A turbopump of 250 l/s and 10 kg hangs below a vacuum chamber, and this part joins the two without choking the flow. The chamber is a horizontal tube of 159 mm outside with a 97.6 mm opening in its underside; round the opening, a flat 102 mm across is milled 78 mm from the chamber's axis, wherever the wall stood further out than that. At the pump end, a seal ring has a 102 mm socket whose floor is 111 mm from the same axis, with a 99.4 mm hole through it; there is 1 bar outside, the joints must be sealed from inside, and 50 are needed a year.

Stock 4 inch tube, 101.6 x 2 mm in 304L, fits both neighbours: its 97.6 mm bore matches the opening, and its outside has 0.4 mm of play in the socket. Two millimetres is ample against 1 bar, since a plain tube of this size collapses at about 34 bar, and a weld from inside can fuse the whole wall.

The lower end is square and bottoms in the socket. The upper end is milled to a saddle that follows the 159 mm cylinder, reaching to 61 mm from the axis at the sides. At the crown the saddle is cut off by two flats, each about 31 mm wide and 78 mm from the axis. They drop into the milled flat on the chamber, so the neck finds its height, place and squareness by itself and meets the wall without a gap.

The part in build123d (millimetres):

```python
"""Bottom neck, drawn upside down: x is the chamber's axis, and z points from it down to the pump."""

from collections import namedtuple
from build123d import *

STOCK_PLAY = 0.4  # round a tube as drawn
Tube = namedtuple("Tube", "d wall play", defaults=[STOCK_PLAY])
BODY = Tube(159, 3)
BOTTOM = Tube(101.6, 2)  # 4 inch tube, wall
NECK_SEAT = BODY.d / 2 - BODY.wall / 2  # from the body's axis to the spot faces that pilot the side necks
BOTTOM_REACH = 120
CF = namedtuple("CF", "d thick holes hole circle recess knife bore seat socket tube")
CF100 = CF(d=152, thick=20, holes=16, hole=8.4, circle=130.3, recess=120.6, knife=115.3, bore=99.4, seat=12.5, socket=11, tube=BOTTOM)


def tube_end(reach, flange):
    """Where a tube bottoms in the socket of a flange whose face stands at reach."""
    return reach - flange.thick + flange.socket


Neck = namedtuple("Neck", "tube reach x way")
BOTTOM_NECK = Neck(BOTTOM, tube_end(BOTTOM_REACH, CF100), 0, (0, 0, -1))
UP = (Align.CENTER, Align.CENTER, Align.MIN)


def bore_d(tube):
    return tube.d - 2 * tube.wall


neck = BOTTOM_NECK

with BuildPart() as tube:
    Cylinder(neck.tube.d / 2, neck.reach, align=UP)
    Hole(bore_d(neck.tube) / 2)
    with BuildSketch(Plane.YZ):
        Circle(BODY.d / 2)
        Rectangle(2 * BODY.d, 2 * NECK_SEAT, mode=Mode.INTERSECT)
    extrude(amount=neck.tube.d, both=True, mode=Mode.SUBTRACT)

result = tube.part
```
